A heated core at 150 °C has to be held inside a metal jacket without warming it more than necessary. One such ring sits at each end of the core, so 800 are needed a year. The core is 45 mm in diameter and 89.5 mm long. The jacket's bore is 52 mm, with a floor that has a 30 mm opening and lies 97.5 mm below the upper ring's outer face. A 25.4 mm cartridge is dropped in through the upper ring, and the core's 16 mm nose leaves through the lower one. Three pairs of 1.6 mm leads rise from the core 17.6 mm from its axis, at 78, 105 and 135 degrees. An M3 set screw comes through the jacket's rear, at 90 degrees, 6.5 mm below the upper ring's outer face. A hand screw can press the core down with 1.2 kN.

PTFE bears 150 °C and conducts about 0.25 W/m K. Through the 4 mm floor under the core, roughly 4 W leak across 80 K. Each ring's 3.2 mm wall, with the thin air gap inside it, passes nearly 4 W more, so the two rings leak about 11 W. The hand screw's force spreads over about 770 mm², or 1.6 MPa, which is modest, though hot PTFE will creep a little.

Each ring is a shallow cup, 10 mm high, with a 6 mm deep recess of 45.3 mm that centres the core and lets it grow by 0.13 mm. The outside is 51.7 mm, so the ring slips in cold; the plastic swells more than the jacket and tightens when hot.

The 26.5 mm hole has a 30 degree lead-in that guides the cartridge. Three 4.2 mm holes pass a pair of leads each but hold back the heater and probe beneath. The set screw's tip enters a 3.2 mm side hole, so the upper ring can't lift or turn. One shape, turned over, serves both ends.

The model, in CadQuery:

```python
"""Insulating ring. One under the core and one, turned over, on top of it; the leads pass its floor.

Drawn as the lower one, with its outer face on z = 0 and the jacket's rear toward +y. The upper one is turned over about x,
so the holes for its leads and set screw are drawn toward -y.
"""

import math
import cadquery as cq

JACKET_BORE = 52
RING_H = 10
RING_FLOOR = 4
RING_HOLE = 26.5
RING_LEAD, RING_LEAD_ANGLE = 2, 30  # guides the cartridge in
RING_KEY_D, RING_KEY_Z = 3.2, 6.5  # a set screw's tip in this hole keeps the upper ring down and in line with the core
CORE_D = 45
CORE_POCKET_R = 17.6
CORE_POCKETS = {"heater": (135, 6, 30), "probe": (105, 5, 20), "fuse": (78, 6, 18)}  # angle, diameter, length
LEAD_HOLE = 4.2  # for two leads of 1.6; the bodies under it don't pass


def pocket_at(name):
    angle = math.radians(CORE_POCKETS[name][0])
    return (CORE_POCKET_R * math.cos(angle), CORE_POCKET_R * math.sin(angle))


RING_D, RING_SEAT = JACKET_BORE - 0.3, CORE_D + 0.3  # room for ring and core to grow when hot
RING_MOUTH = RING_HOLE / 2 + RING_LEAD * math.tan(math.radians(RING_LEAD_ANGLE))
RING_PROFILE = [(RING_MOUTH, 0), (RING_D / 2 - 0.5, 0), (RING_D / 2, 0.5), (RING_D / 2, RING_H - 0.5), (RING_D / 2 - 0.5, RING_H), (RING_SEAT / 2, RING_H), (RING_SEAT / 2, RING_FLOOR),
                (RING_HOLE / 2, RING_FLOOR), (RING_HOLE / 2, RING_LEAD)]

ring = cq.Workplane("XZ").polyline(RING_PROFILE).close().revolve(360, (0, 0, 0), (0, 1, 0))

key_hole = cq.Workplane("XZ").center(0, RING_KEY_Z).circle(RING_KEY_D / 2).extrude(RING_D)

lead_points = [(x, -y) for x, y in map(pocket_at, CORE_POCKETS)]
lead_holes = cq.Workplane("XY").pushPoints(lead_points).circle(LEAD_HOLE / 2).extrude(RING_FLOOR)

result = ring.cut(key_hole).cut(lead_holes)
```
